At high flow a sprinkler's turbine would run too fast, so a valve lets some water past its jets once the pressure drop reaches about 0.3 bar; this piece is the moving part of that valve. It closes a 7 mm port in a 2.5 mm thick plate from the downstream side. Measured downstream from the seat, a spring of 5 mm outside and 4.2 mm inside diameter stands on a floor at 8.5 mm and pushes with 1.1 N when it is 7.1 mm long, and a post inside it ends at 5.95 mm, which is to stop the valve after 2 mm of lift. The turbine's rim passes 5.0 mm from the port's centre and a wall stands 4.8 mm from it on the other side. It works under water; 300,000 a year.

The spring and the port settle the opening: 1.1 N on 38.5 mm² is 0.029 MPa, or 0.29 bar. For that the spring must be 7.1 mm long, which makes the disc 1.4 mm thick.

The disc is 8.6 mm across, so it covers the port's edge by 0.8 mm all round and still clears the turbine by 0.7 mm and the wall by 0.5 mm. Three fins on a 6.8 mm circle guide it in the port and let the water pass between them. They are 3 mm long, so at full lift 1 mm is still in the port and the disc finds its seat again.

On the other side a stem, 3.8 mm at its root, centres the spring. It is 2.55 mm long and meets the post after 2 mm. The piece is a plain acetal moulding, pulled along its axis, with no undercut.

The model, in CadQuery:

```python
"""Bypass disc. Its seat face is z = 0 and downstream is -z; three fins guide it in the port."""

import math

import cadquery as cq

PLAY = 0.2
COVER_T = 3.5
PLATE_Z = 12
BYPASS_D = 7
DISC_R = 4.3
DISC_T = 1.4
LIFT = 2
SPRING_L = PLATE_Z - DISC_T - COVER_T
FIN_T = 1.1
FIN_R = (BYPASS_D - PLAY) / 2

disc = (
    cq.Workplane("XZ")
    .polyline([
        (0, -DISC_T - (SPRING_L - LIFT) / 2),
        (1.7, -DISC_T - (SPRING_L - LIFT) / 2),
        (1.9, -DISC_T),
        (DISC_R, -DISC_T),
        (DISC_R, 0),
        (0, 0),
    ])
    .close()
    .revolve(360, (0, 0, 0), (0, 1, 0))
)

# One fin, from the axis out to its rounded tip
tip_x = math.sqrt(FIN_R**2 - (FIN_T / 2) ** 2)
fin = (
    cq.Workplane("XY")
    .moveTo(0, -FIN_T / 2)
    .lineTo(tip_x, -FIN_T / 2)
    .threePointArc((FIN_R, 0), (tip_x, FIN_T / 2))
    .lineTo(0, FIN_T / 2)
    .close()
    .extrude(LIFT + 1)
)

for angle in (0, 120, 240):
    disc = disc.union(fin.rotate((0, 0, 0), (0, 0, 1), angle))

result = disc
```
